- What it does: gives the second hand a hold on a full, hot pressure cooker, opposite the long handle.
- Measured from the pot's wall (230 mm outside diameter) and the axis of the fixing screw, which points straight out.
- It fits over a metal bracket: foot 33 mm high, 14 mm wide and 2.9 mm thick, with two rivet heads 2.4 mm high at 10.5 mm above and below the axis; round boss 11.5 mm across, 9 mm out, tapped M5.
- Screw 12 mm long under a 9.5 mm head, with a 10 mm washer; driven from outside.
- The pot's top edge is 30.5 mm above the axis; stay below it.
- Project 50 mm at most, for the cupboard.
- Load: 40 N upward, 25 mm out.
- Bare fingers curl underneath, and the screw gets as hot as the pot.
- Yearly need: 200,000.

The danger here is the hot screw, not the load: 40 N at 25 mm is only 1 N·m. So the screw's head lies in a 10.6 mm well, about 19 mm behind the outer face. A shroud 16 mm wide walls the well off from the fingers.

Phenolic bears the heat and insulates. It is pressed with a parting line near the screw's height. One slide forms the root and the bracket's pocket, another the well. The flanks are drafted 6°.

The handle projects 36.5 mm and is 48 mm wide, enough for the fingertips, which find a 32 mm wide hollow below. A raised pad on top, 41 mm wide, takes the thumb. At the wall a round boss rises 21 mm above the screw; it covers the bracket's upper foot, which ends at 16.5 mm, and stays below the pot's edge. The pocket leaves 0.5 mm over the rivet heads, so the root bears on the pot and not on them.

The part in FreeCAD (millimetres):

```python
"""Helper handle."""

import math
import FreeCAD as App
import Part
from FreeCAD import Vector

DRAFT, CORE_DRAFT = 1.5, 0.5
BODY_R = 115
BRACKET_T = 2.9
BRACKET_W = 14
BRACKET_L = 33
BRACKET_H = 9
BRACKET_BOSS = 11.5
RIVET_HEAD_H = 2.4
SCREW_HOLE = 5.5
SCREW_SEAT = 13
POCKET_PLAY, ROOM_DEPTH, ROOM_CORNER = 0.5, 21, 2
LONG_TOP = 20
HELPER_L = 36.5
HELPER_W = 48
HELPER_CORNER = 13
HELPER_PARTING = 1
HELPER_EDGE = 3
HELPER_LEDGE, HELPER_BELLY, HELPER_DRAFT = 5.5, (-20.5, -12.5), 6
THUMB_L, THUMB_W, THUMB_CORNER, THUMB_H = 36, 41, 13, 8
BOSS_L, BOSS_R, BOSS_TOP, BOSS_EDGE = 8.5, 11, 21, 7
FINGER_ROOM = 30, 32, 5.8
WELL_D, SHROUD_W, SHROUD_CORNER = 10.6, 16, 5  # the hot screw lies deep in a well, walled off from the fingertips

X, Y, Z = Vector(1, 0, 0), Vector(0, 1, 0), Vector(0, 0, 1)


def rounded_rect(length, width, corner, z):
    """A centred rectangle with round corners, at height z."""
    x, y = length / 2 - corner, width / 2 - corner
    arcs = [
        Part.makeCircle(corner, Vector(cx, cy, z), Z, start, start + 90)
        for cx, cy, start in ((x, y, 0), (-x, y, 90), (-x, -y, 180), (x, -y, 270))
    ]
    edges = []
    for arc, following in zip(arcs, arcs[1:] + arcs[:1]):
        edges += [arc, Part.makeLine(arc.Vertexes[-1].Point, following.Vertexes[0].Point)]
    return Part.Wire(edges)


def tapered(length, width, corner, z, height, taper):
    """A rounded block from z, narrowing by the taper over its signed height."""
    inset = abs(height) * math.tan(math.radians(taper))
    return Part.makeLoft([
        rounded_rect(length, width, corner, z),
        rounded_rect(length - 2 * inset, width - 2 * inset, corner - inset, z + height),
    ], True, True)


def drafted(plan, parting, up, down):
    """A handle's plan, drafted up and down from its parting line."""
    lower = tapered(*plan, parting, -BRACKET_L, down)
    upper = tapered(*plan, parting, LONG_TOP, up)
    return lower.fuse(upper)


def cushion(length, width, high, corner, edge):
    """A raised pad with a round edge, from x = 0 outward."""
    pad = tapered(length, width, corner, 0, high, 2 * DRAFT)
    top = max(pad.Faces, key=lambda f: f.CenterOfMass.z)
    return pad.makeFillet(edge, top.Edges).translated(Vector(length / 2, 0, 0))


def slot(x, radius):
    """The bracket's upright outline, across the x axis."""
    z = (BRACKET_L - BRACKET_W) / 2
    return Part.Wire([
        Part.Arc(Vector(x, radius, z), Vector(x, 0, z + radius), Vector(x, -radius, z)).toShape(),
        Part.makeLine(Vector(x, -radius, z), Vector(x, -radius, -z)),
        Part.Arc(Vector(x, -radius, -z), Vector(x, 0, -z - radius), Vector(x, radius, -z)).toShape(),
        Part.makeLine(Vector(x, radius, -z), Vector(x, radius, z)),
    ])


def handle_seat():
    """What a handle's root leaves free: the pot, the bracket and the screw."""
    flare = BRACKET_H * math.tan(math.radians(1))
    front = BRACKET_T + RIVET_HEAD_H + POCKET_PLAY
    radius = (BRACKET_W + POCKET_PLAY) / 2
    bracket = Part.makeLoft(
        [slot(front - BRACKET_H, radius + flare), slot(front, radius)], True, True
    )
    boss_radius = (BRACKET_BOSS + POCKET_PLAY) / 2
    bracket_boss = Part.makeCone(boss_radius + flare, boss_radius, BRACKET_H, Vector(0, 0, 0), X)
    screw = Part.makeCylinder(SCREW_HOLE / 2, SCREW_SEAT, Vector(0, 0, 0), X)
    pot = (
        Part.makeCylinder(BODY_R, 1.5 * BRACKET_L, Vector(0, 0, -0.75 * BRACKET_L))
        .rotated(Vector(0, 0, 0), Z, 180)
        .translated(Vector(-BODY_R, 0, 0))
    )
    return bracket.fuse(bracket_boss).fuse(screw).fuse(pot)


def finger_room():
    """The room under the helper handle, round the shroud over its screw."""
    end, width, ceiling = FINGER_ROOM
    start = SCREW_SEAT + ceiling * math.tan(math.radians(CORE_DRAFT))
    room = tapered(
        end - start, width, ROOM_CORNER, ceiling, -ceiling - ROOM_DEPTH, -CORE_DRAFT
    ).translated(Vector((start + end) / 2, 0, 0))
    top = SHROUD_W / 2
    bottom = top - SHROUD_W * math.tan(math.radians(DRAFT))
    outline = Part.makePolygon([
        Vector(0, -bottom, -top),
        Vector(0, bottom, -top),
        Vector(0, top, top),
        Vector(0, -top, top),
        Vector(0, -bottom, -top),
    ])
    shroud = Part.Face(outline).extrude(Vector(HELPER_L, 0, 0))
    lower_edges = [
        e for e in shroud.Edges
        if e.BoundBox.XLength > HELPER_L / 2 and e.CenterOfMass.z < 0
    ]
    return room.cut(shroud.makeFillet(SHROUD_CORNER, lower_edges))


def screw_well():
    length = 1.5 * HELPER_L
    flare = length * math.tan(math.radians(CORE_DRAFT))
    return Part.makeCone(WELL_D / 2, WELL_D / 2 + flare, length, Vector(SCREW_SEAT, 0, 0), X)


root = -4
plan = 2 * HELPER_L, HELPER_W, HELPER_CORNER
profile = Part.Face(Part.makePolygon([
    Vector(root, -HELPER_W, HELPER_BELLY[0]),
    Vector(HELPER_L + 1, -HELPER_W, HELPER_BELLY[1]),
    Vector(HELPER_L + 1, -HELPER_W, HELPER_LEDGE),
    Vector(root, -HELPER_W, HELPER_LEDGE),
    Vector(root, -HELPER_W, HELPER_BELLY[0]),
])).extrude(Vector(0, 2 * HELPER_W, 0))
handle = drafted(plan, HELPER_PARTING, HELPER_DRAFT, HELPER_DRAFT).common(profile)
by_height = sorted(handle.Faces, key=lambda f: f.CenterOfMass.z)
handle = handle.makeFillet(HELPER_EDGE, [
    e for f in (by_height[0], by_height[-1]) for e in f.Edges
    if e.CenterOfMass.x > root + 0.1
])
thumb = cushion(1.5 * THUMB_L, THUMB_W, THUMB_H, THUMB_CORNER, HELPER_EDGE).translated(
    Vector(-THUMB_L / 2, 0, HELPER_PARTING + 1)
)

# covers the bracket's upper foot
boss_end = (
    Part.makeBox(6 * BOSS_R, 6 * BOSS_R, 2 * BOSS_L, Vector(-3 * BOSS_R, -3 * BOSS_R, 0))
    .rotated(Vector(0, 0, 0), Y, 85)
    .translated(Vector(BOSS_L, 0, BOSS_TOP))
)
boss = (
    Part.makeCylinder(BOSS_R, 2 * BOSS_L)
    .rotated(Vector(0, 0, 0), Y, 90)
    .translated(Vector(root, 0, BOSS_TOP - BOSS_R))
    .cut(boss_end)
)
boss = boss.makeFillet(BOSS_EDGE, max(boss.Faces, key=lambda f: f.CenterOfMass.x).Edges)

result = (
    handle.fuse(thumb)
    .fuse(boss)
    .cut(finger_room())
    .cut(screw_well())
    .cut(handle_seat())
    .removeSplitter()
)
Part.show(result)
```
